A hand-turned dividing head has a scroll chuck with three sliding master jaws, 120 degrees apart. This piece bolts on a master jaw and grips the work.

- **Datum:** the master's joint face and the centre of its cross slot, which travels from 43.7 to 87.25 mm from the chuck's axis.
- **Master:** 25 mm wide, with a lengthwise tongue 7.92 mm wide and 3 mm high. The cross slot is 12.70 mm wide and 3.5 mm deep. Two M10 threads, 15 mm deep, lie on the tongue's line at ±22.25 mm.
- **Chuck face:** 4 mm below the joint.
- **Work:** round, 5 to 180 mm, held true to the chuck's axis. One set serves the whole range and may be refitted between jobs.
- **Load:** 10.3 kN of radial grip on each jaw.
- **Room:** up to 73 mm above the joint and 145 mm from the axis.
- **Surroundings:** chips and coolant.
- **Number:** 1,800 a year.

The range of 5 to 180 mm decides the shape, since a plain nose would stop at 90 mm. The jaw is stepped and is turned round for large work. Nose inward, it grips from 2.9 to 90 mm; reversed, its two risers reach 153 and 214 mm. The nose is 5 mm wide, and its flanks fall back 30 degrees so that three jaws can close together.

It is milled from 16MnCr5, case-hardened and ground. The cross tenon bears on 3 × 17 mm, so 10.3 kN gives about 200 MPa. It hangs 3 mm down, 1 mm clear of the chuck's face.

A width of 30 mm leaves 6.25 mm of wall beside each 17.5 mm counterbore. The screws seat 7.5 mm above the joint, which keeps their 10 mm heads below the lower step, at 18 mm. Reliefs 1.5 mm deep at the risers clear the work's corner and the grinding wheel. A last skim in the assembled chuck trues the gripping faces. It trues each jaw only on its own master, and unmarked jaws look alike, so a swap at a refit could hold the work off the axis. After the skim each jaw is therefore laser-marked on one side with its master's number, 1 to 3, in figures 5 mm high, and it goes back on that master whenever it is refitted. The number shows whichever way round the jaw sits, and the hard case rules out punching it. All three jaws keep one model, since the mark is only on the surface. The masters' designer is asked for the same number, also 5 mm high, on each master's outer end.

The model, in build123d:

```python
"""Top jaw, nose inward. x runs outward from the nose, and the master's cross slot is centred at x = 42.25; z = 0 lies on the master jaw."""

from math import radians, tan
from build123d import *

GROUND_FIT = 0.02
CAP_SCREW = {3: (3.4, 6, 3), 5: (5.5, 10, 5.5), 8: (9, 14, 8.5), 10: (11, 17.5, 10.5)}  # hole, counterbore, its depth
JAW_W, JAW_L, JAW_STEPS, JAW_RISERS, JAW_ARC = 30, 82, (42, 30, 18), (22.5, 52.5), 65
JAW_LANDS, LAND_DROP, RELIEF_W, RELIEF_DEPTH = (43, 74), 1.5, 4.5, 1.5
NOSE_W, NOSE_BEVEL, HEEL_W, SERRATION_PITCH, SERRATION_W, SERRATION_DEPTH = 5, 30, 13, 3.5, 1, 0.8
JAW_SCREWS = (20, 64.5)
JAW_SEAT = 7.5
TONGUE_W, TENON_W, TONGUE_H, JOINT_DEPTH = 7.94, 12.7, 3, 3.5  # American standard tongue and groove
TENON_AT = sum(JAW_SCREWS) / 2
LOW = (Align.CENTER, Align.CENTER, Align.MIN)


def slope(angle):
    return tan(radians(angle))


def screw_hole(size, sunk=None):
    hole, bore, depth = CAP_SCREW[size]
    CounterBoreHole(hole / 2, bore / 2, sunk or depth)


def pointed(start, width):
    """The corners of a jaw's pointed end."""
    side = start + (width - NOSE_W) / 2 * slope(NOSE_BEVEL)
    return [(side, width / 2), (start, NOSE_W / 2), (start, -NOSE_W / 2), (side, -width / 2)]


HEEL_AT = JAW_L - (JAW_W - HEEL_W) / 2 * slope(NOSE_BEVEL)
TOP_JAW = [*pointed(0, JAW_W), (HEEL_AT, -JAW_W / 2), (JAW_L, -HEEL_W / 2), (JAW_L, HEEL_W / 2), (HEEL_AT, JAW_W / 2)]
JAW_CUTS = [  # the hollow cuts, as start, floor and width: lands, the low step and its relief
    (JAW_LANDS[0], JAW_STEPS[1] - LAND_DROP, JAW_ARC), (JAW_RISERS[1], JAW_STEPS[2], JAW_ARC),
    (JAW_RISERS[1], JAW_STEPS[2] - RELIEF_DEPTH, RELIEF_W), (JAW_LANDS[1], JAW_STEPS[2] - LAND_DROP, JAW_ARC),
]
SERRATIONS = [k * SERRATION_PITCH for k in range(1, int(JAW_STEPS[0] / SERRATION_PITCH))]

with BuildPart() as jaw:
    with BuildSketch():
        Polygon(*TOP_JAW, align=None)
    extrude(amount=JAW_STEPS[0])
    for floor, width in ((JAW_STEPS[1], JAW_L), (JAW_STEPS[1] - RELIEF_DEPTH, RELIEF_W)):
        with Locations((JAW_RISERS[0], 0, floor)):
            Box(width, JAW_W, JAW_STEPS[0], align=(Align.MIN, Align.CENTER, Align.MIN), mode=Mode.SUBTRACT)
    for start, floor, width in JAW_CUTS:
        with BuildSketch(Plane.XY.offset(floor)), Locations((start + JAW_ARC, 0)):
            Circle(JAW_ARC)
            if width < JAW_ARC:
                Circle(JAW_ARC - width, mode=Mode.SUBTRACT)
        extrude(amount=JAW_STEPS[0], mode=Mode.SUBTRACT)
    with Locations(*[(0, 0, z) for z in SERRATIONS]):
        Box(2 * SERRATION_DEPTH, JAW_W, SERRATION_W, mode=Mode.SUBTRACT)
    Box(2 * JAW_L, TONGUE_W, JOINT_DEPTH, align=LOW, mode=Mode.SUBTRACT)
    with Locations((TENON_AT, 0, -TONGUE_H)):
        Box(TENON_W - GROUND_FIT, JAW_W, TONGUE_H, align=LOW)
        Box(TENON_W, TONGUE_W, TONGUE_H, align=LOW, mode=Mode.SUBTRACT)
    with Locations(*[(x, 0, JAW_STEPS[0]) for x in JAW_SCREWS]):
        screw_hole(10, JAW_STEPS[0] - JAW_SEAT)

# After the last skim, one side is laser-marked with the number of the jaw's own master, 1 to 3; the mark has no shape here
result = jaw.part
```
